Design the textile covering for the lower panel of an office screen, 1,500 a year. It is seen from both sides, gets kicked and brushed, and no raw edge may show.

Heights start at the lowest point of the bare panel. A metal rail 15 mm thick and 1,480 mm long has a half-round underside and reaches 60 mm. On it stands a wooden frame, also 15 mm thick, 1,474 mm wide, up to 511 mm, with 2 mm rounded edges at the top and sides. The covered panel slides into post grooves 17.5 mm wide, whose inner faces are 1,464 mm apart and floors 1,480 mm.

Bracket fixings pass right through at x = 0 and ±550 mm, 459 mm up, in 8.2 mm holes in the frame. Screws enter from behind only, at x = 0, ±275 and ±550 mm, 498 mm up. Bracket feet 30 mm wide in front and nut heads 17 mm wide behind cover the holes for the bracket fixings. A second rail begins 514 mm up and hides the panel's top edge; its lip covers the back from 490 mm up, with the screw holes.

One piece of cloth covers front and back, so there is no seam at the bottom, where shoes hit. It folds round the rail's half-round underside and runs up both faces. The material is woven polyester, 1 mm thick, which makes the panel 17 mm thick in the 17.5 mm grooves. Laser cutting seals the polyester's edges against fraying.

At the top and sides of the frame the cloth turns in and is glued. The back's flap lies on the frame's edge and the front's laps over it, each with 10 mm of flat to hold the glue.

The rail runs on to the groove floors and leaves no room for flaps, so beside it the cloth is simply cut 1,478 mm wide, with its edges hidden in the grooves. A 2 mm relief separates this part from the flaps. The fold too is 1,478 mm wide and runs 7 mm into each groove. Notched at its ends, by up to 8.5 mm from the posts, it would show a short sealed edge there from below, and the brief lets no raw edge show.

The holes are 10 mm wide, to allow for stretch: three through both faces, five in the back only.

CAD program (FreeCAD, mm):

```python
"""Cover. One cloth for front and back, folded round the bottom rail and turned in over the frame's other three edges.

z = 0 is the underside of the cloth, 1 mm below the lowest point of the bare panel.
"""

import math

import FreeCAD as App
import Part
from FreeCAD import Vector

WIDTH = 1500
POST_W = 18
GROOVE_D = 8
INNER = WIDTH - 2 * POST_W
SPAN = INNER + 2 * GROOVE_D
PANEL_W = SPAN - 2
SHELF_T = 12
SHELF_TOP = 747
EDGE_R = 2
SHELF_Z = SHELF_TOP - SHELF_T
BRACKET_PITCH = 550
HEEL_Z = 636
STUD_UP = 10
BRACKET_X = (-BRACKET_PITCH, 0, BRACKET_PITCH)
STUD_Z = HEEL_Z + STUD_UP
PANEL_Z = 186
FRAME_T, CLOTH_T, CLOTH_RELIEF = 15, 1, 2
CLOTH_HOLE = 10
PANEL_T, FRAME_W = FRAME_T + 2 * CLOTH_T, PANEL_W - 4 * CLOTH_T
MID_H = 34
BOTTOM_H = 60
LIP_HOLE_Z = -16
MID_Z = SHELF_Z - MID_H
BOTTOM_Z = PANEL_Z + CLOTH_T
LIP_X, LIP_SCREW_Z = [k * BRACKET_PITCH / 2 for k in range(-2, 3)], MID_Z + LIP_HOLE_Z
FRAME_Z = BOTTOM_Z + BOTTOM_H
FRAME_H = MID_Z - 1 - 2 * CLOTH_T - FRAME_Z
COVER_X, COVER_H = FRAME_W / 2 - EDGE_R, FRAME_Z + FRAME_H - EDGE_R - PANEL_Z  # where the cloth turns in
SKIRT_H = FRAME_Z - PANEL_Z  # the cloth over the bottom rail
TURN_IN = FRAME_T - 2 * EDGE_R - CLOTH_T  # the flat of each flap


def round_nosed(half, height):
    """The cloth folded round the bottom rail, open at the top."""
    outer, inner = PANEL_T / 2, FRAME_T / 2
    edges = [
        Part.makeLine(Vector(-half, -outer, height), Vector(-half, -outer, outer)),
        Part.Arc(Vector(-half, -outer, outer), Vector(-half, 0, 0), Vector(-half, outer, outer)).toShape(),
        Part.makeLine(Vector(-half, outer, outer), Vector(-half, outer, height)),
        Part.makeLine(Vector(-half, outer, height), Vector(-half, inner, height)),
        Part.makeLine(Vector(-half, inner, height), Vector(-half, inner, outer)),
        Part.Arc(Vector(-half, inner, outer), Vector(-half, 0, CLOTH_T), Vector(-half, -inner, outer)).toShape(),
        Part.makeLine(Vector(-half, -inner, outer), Vector(-half, -inner, height)),
        Part.makeLine(Vector(-half, -inner, height), Vector(-half, -outer, height)),
    ]
    return Part.Face(Part.Wire(edges)).extrude(Vector(2 * half, 0, 0))


def bend(y, radius, way):
    """A quarter circle about (0, y), from the cloth's face to its flap; way is 1 at the back, -1 at the front."""
    mid = radius * math.sqrt(0.5)
    return Part.Arc(
        Vector(0, y + way * radius, 0), Vector(mid, y + way * mid, 0), Vector(radius, y, 0)
    ).toShape()


def turn_ins(placement):
    """The cloth round an edge of the frame: the back's flap lies on the edge, and the front's laps over it."""
    outer, inner = PANEL_T / 2, FRAME_T / 2
    back = inner - EDGE_R
    front = back - TURN_IN
    lines = (
        [(0, inner), (-1, inner), (-1, outer), (0, outer)],
        [(EDGE_R + CLOTH_T, back), (EDGE_R + 2 * CLOTH_T, back), (EDGE_R + 2 * CLOTH_T, front)],
        [(0, -outer), (-1, -outer), (-1, -inner), (0, -inner)],
        [(EDGE_R + CLOTH_T, front), (EDGE_R, front), (EDGE_R, back)],
    )
    bends = (
        bend(back, EDGE_R + CLOTH_T, 1),
        bend(front, EDGE_R + 2 * CLOTH_T, -1),
        bend(front, EDGE_R + CLOTH_T, -1),
        bend(back, EDGE_R, 1),
    )
    edges = []
    for points, arc in zip(lines, bends):
        corners = [Vector(x, y, 0) for x, y in points]
        edges += [Part.makeLine(a, b) for a, b in zip(corners, corners[1:])]
        edges.append(arc)
    face = Part.Face(Part.Wire(edges))
    face.Placement = placement
    return face


cover = round_nosed(PANEL_W / 2, COVER_H)  # the fold's ends hide in the grooves
for x in (-PANEL_W / 2, COVER_X):
    cover = cover.cut(
        Part.makeBox(PANEL_W / 2 - COVER_X, PANEL_T, COVER_H - SKIRT_H, Vector(x, -PANEL_T / 2, SKIRT_H))
    )

corner = Vector(COVER_X, 0, COVER_H)
side = turn_ins(App.Placement(corner, App.Rotation())).extrude(Vector(0, 0, -(COVER_H - SKIRT_H - CLOTH_RELIEF)))
top = turn_ins(App.Placement(corner, App.Rotation(Vector(0, 1, 0), -90))).extrude(Vector(-2 * COVER_X, 0, 0))
cover = cover.multiFuse([side, side.mirror(Vector(0, 0, 0), Vector(1, 0, 0)), top]).removeSplitter()

for xs, z, both in ((BRACKET_X, STUD_Z, True), (LIP_X, LIP_SCREW_Z, False)):
    start = -PANEL_T if both else 0
    for x in xs:
        cover = cover.cut(
            Part.makeCylinder(CLOTH_HOLE / 2, PANEL_T - start, Vector(x, start, z - PANEL_Z), Vector(0, 1, 0))
        )

result = cover
Part.show(result)
```
